- What it does: holds a robot arm above the floor, inside a control cabinet that carries none of the load.
- Below: a 15 mm foot plate, 320 mm across. Its M10 screws stand at (±135, ±60) and (±60, ±135) from the vertical axis, with 16 mm heads that need a key from above.
- Above: a head plate, 220 mm across, whose underside is 957.5 mm over the foot plate's top. Both plates are welded on.
- The cabinet is lowered over the assembly through an opening 226 mm across.
- Load at the top: 1,108 Nm of bending in any direction, or 1,100 Nm of twist.
- The top may tilt by 0.3 mrad at most, or the arm misplaces its cartons.
- Dry indoor air. Yearly need: 120.

Stiffness decides here, not strength. The moment can come from any side, so the section should be equally stiff both ways, and closed against twist.

A square S235 box section, 180 x 180 x 8 mm, has a second moment of area of about 26 × 10⁶ mm⁴. Under 1,108 Nm its top tilts 1,108,000 × 957.5 / (210,000 × 26 × 10⁶) = 0.19 mrad. A 120 x 120 x 8 mm box would tilt 0.73 mrad and fail. Stress is only about 4 MPa.

The size also suits its neighbours. It passes the 226 mm opening, and leaves 37 mm between its faces and the nearest screw heads for weld and key.

It is sawn square to 957.5 mm from stock section, with no further machining. Flat sides give straight fillet welds at both plates.

The part in CadQuery (millimetres):

```python
"""Column."""

import cadquery as cq

DECK_Z = 225
COLUMN_W, COLUMN_WALL = 180, 8
SOLE_T = 15
CROWN_T = 19.5
CROWN_Z = 1217


def box_section(w, h, wall, length):
    outer = cq.Workplane("XY").rect(w, h).extrude(length).edges("|Z").fillet(2 * wall)
    inner = (
        cq.Workplane("XY")
        .rect(w - 2 * wall, h - 2 * wall)
        .extrude(length)
        .edges("|Z")
        .fillet(wall)
    )
    return outer.cut(inner)


SOLE_Z = DECK_Z + SOLE_T
COLUMN_L = CROWN_Z - CROWN_T - SOLE_Z

column = box_section(COLUMN_W, COLUMN_W, COLUMN_WALL, COLUMN_L)

result = column
```
